Both eyelids of an animatronic head blink through 60° from one small gearmotor. We need the crank between them, 12 a year. It sits on a 6 mm shaft that has a flat 2.5 mm from its axis, and its underside runs 3.6 mm above a plate with 3 mm high screw heads. Each lid has its own link, and the link's pin on the lid is 22 mm from the lid's axis. The links lie aslant: with the lids shut, each passes 16.5 mm from the shaft's axis. At the crank the links turn on shoulder screws with M3 threads 5 mm long. The motor gives 1.3 N m at most. Moist air gets inside the head.

For the lids to turn as far as the motor does, the crank's arms must be as long as theirs: 22 mm, one to each side. That makes a plain slot-shaped bar, 61 x 17 mm, laser cut from 6.35 mm S235 and zinc plated against the damp.

The thickness holds the full 5 mm of the shoulder screws' thread. If one lid jams, its pin takes the whole torque, and the most when the lid is shut: 1.3 N m / 0.0165 m = 79 N, which is small for M3.

The middle hole is reamed to 6 mm, because any play at the shaft shows at the eyelid. An M3 set screw enters from the long edge, 8.5 mm from the axis, and bears on the shaft's flat at 2.5 mm. A 6 mm screw just fills that distance and ends flush, so nothing sticks out as the crank swings.

CAD program (build123d, mm):

```python
"""Lid crank."""

import math
from collections import namedtuple
from build123d import *

def tan(degrees):
    return math.tan(math.radians(degrees))


T6 = 6.35
PITCH = {3: 0.5, 4: 0.7, 5: 0.8, 6: 1, 8: 1.25, 10: 1.5, 12: 1.75, 14: 2, 16: 2, 20: 2.5, 25: 1.5}
DRILL_POINT = 118
Bore = namedtuple("Bore", "at along d depth finish blind", defaults=("", False))  # finish: "tap", "ream" or nothing


def bore_tool(bore):
    """What a drilled hole takes away. A blind hole ends in the drill's point; under a thread, its tapping drill goes three pitches deeper."""
    start = Plane(Vector(bore.at) - Vector(bore.along) * 8, z_dir=bore.along)
    tool = Solid.make_cylinder(bore.d / 2, bore.depth + 8, start)
    if bore.blind:
        pitch = PITCH[bore.d] if bore.finish == "tap" else 0
        core, deep = (bore.d - pitch) / 2, bore.depth + 8 + 3 * pitch
        tool += Solid.make_cylinder(core, deep, start) + Solid.make_cone(core, 0, core / tan(DRILL_POINT / 2), start.offset(deep))
    return tool


LID_ARM = 22
LID_MOTOR = dict(d=37, length=72, screws=31, boss=12, shaft=6)
LID_SET_SCREW = Bore((0, 8.5, T6 / 2), (0, -1, 0), 3, 7, "tap")

with BuildPart() as crank:
    with BuildSketch():
        SlotCenterToCenter(2 * LID_ARM, 2 * LID_SET_SCREW.at[1])
    extrude(amount=T6)
    Hole(LID_MOTOR["shaft"] / 2)
    with Locations((LID_ARM, 0), (-LID_ARM, 0)):
        Hole(1.5)
    add(bore_tool(LID_SET_SCREW), mode=Mode.SUBTRACT)

result = crank.part
```
